Please design the floor panel of a tall rolling cabinet. It closes the case at the bottom, carries 230 N of contents and ties the uprights together.

Datum: centre of the case, at the top edges of the two base rails, y to the rear.
- Rails: 15 mm thick, centred at y = ±302.5. The panel lies on them.
- Sides: inner faces at x = ±366, each with a groove 6 mm deep over the full 620 mm case depth.
- Divider: 15 mm thick at x = 0. Its foot has a tongue 510 mm long and 6 mm high, centred at y = -15.5, with shoulders beyond it. It brings down about 700 N.
- A 15 mm wide bearer supports the panel along x = 0.
- Back panel: 15 mm thick, centred at y = 286.5, let in 6 mm.

Hands reach over the front edge. We need 1,000 a year.

The panel has to hold the divider and back in its upper face and still take screws from below and in its ends. I use 18 mm birch plywood, 744 x 620 mm, so that 12 mm remains under the 6 mm housings. Bending is no issue, since the bearer halves the span and takes the divider's load.

The CNC router cuts it. The divider's mortise is 532 mm long for the 510 mm tongue, because the router leaves a 5.5 mm radius in its corners and at the tongue's roots. The divider's shoulders cover the extra length. Both housings are 15.3 mm wide, which leaves 0.3 mm for glue.

Five countersunk holes from below take the screws into divider and back, and four from above lead into the rails. Each end has three pilot holes for screws through the sides. The upper front edge is rounded to 2 mm for hands.

CAD program (CadQuery, mm):

```python
"""Floor. Here z = 0 is the panel's upper face; the brief's datum, the rails' top edges, lies at z = -18."""

import cadquery as cq

WIDTH = 762
DEPTH = 620
PLY = 15
FLOOR_T = 18
BACK_T = PLY
HOUSE, FIT = 6, 0.3  # depth of every housing, and its play for glue
CORNER_R = 5.5  # routed inside corners
EASE_R = 2  # edges that a hand meets inside
BACK_INSET = 16
TONGUE_L = 510
INNER_X = WIDTH / 2 - PLY
SPAN = 2 * (INNER_X + HOUSE)
BAY_X = (INNER_X + PLY / 2) / 2
FRONT = -DEPTH / 2
BACK_Y = DEPTH / 2 - BACK_INSET - BACK_T / 2
GROOVE_Y = BACK_Y + FIT / 2
INNER_D = DEPTH - BACK_INSET - BACK_T
INNER_Y = FRONT + INNER_D / 2
RAIL_Y = DEPTH / 2 - PLY / 2
MORTISE_L = TONGUE_L + 4 * CORNER_R  # the shoulders hide its round ends
CASE_SCREW = (4, 40)
CLEARANCE = {3: 3.4, 3.5: 4, 4: 4.5}
PILOT = {3: 2.1, 3.5: 2.5, 4: 2.8}
JOINT_PITCH = 210
JOINT_YS = [INNER_Y + i * JOINT_PITCH for i in (-1, 0, 1)]
FLOOR_SCREW_XS = [-BAY_X, BAY_X]
FLOOR_SCREWS = [(x, s * RAIL_Y) for s in (-1, 1) for x in FLOOR_SCREW_XS]
BACK_SCREW_XS = [-240, 240]
UNDER_SCREWS = [*[(0, y) for y in JOINT_YS], *[(x, BACK_Y) for x in BACK_SCREW_XS]]


def countersink(body, screw, plane, points):
    return (
        body.copyWorkplane(cq.Workplane(plane))
        .pushPoints(points)
        .cskHole(CLEARANCE[screw[0]], 2 * screw[0], 90)
    )


def pilot(body, screw, through, plane, points):
    """Pilot holes for screws that first pass through so much of another piece."""
    return (
        body.copyWorkplane(cq.Workplane(plane))
        .pushPoints(points)
        .hole(PILOT[screw[0]], screw[1] - through + 0.5)
    )


mortise = (
    cq.Workplane("XY")
    .center(0, INNER_Y)
    .rect(PLY + FIT, MORTISE_L)
    .extrude(-HOUSE)
    .edges("|Z")
    .fillet(CORNER_R)
)
groove = cq.Workplane("XY").center(0, GROOVE_Y).rect(SPAN, BACK_T + FIT).extrude(-HOUSE)

floor = (
    cq.Workplane("XY")
    .rect(SPAN, DEPTH)
    .extrude(-FLOOR_T)
    .faces("<Y")
    .edges(">Z")
    .fillet(EASE_R)
    .cut(mortise)
    .cut(groove)
)

# seen from below, y runs the other way
underside = cq.Plane(origin=(0, 0, -FLOOR_T), xDir=(1, 0, 0), normal=(0, 0, -1))
floor = countersink(floor, CASE_SCREW, underside, [(x, -y) for x, y in UNDER_SCREWS])
floor = countersink(floor, CASE_SCREW, cq.Plane.XY(), FLOOR_SCREWS)
for s in (-1, 1):
    end = cq.Plane(origin=(s * SPAN / 2, 0, -FLOOR_T / 2), xDir=(0, 1, 0), normal=(s, 0, 0))
    floor = pilot(floor, CASE_SCREW, PLY - HOUSE, end, [(y, 0) for y in JOINT_YS])

result = floor
```
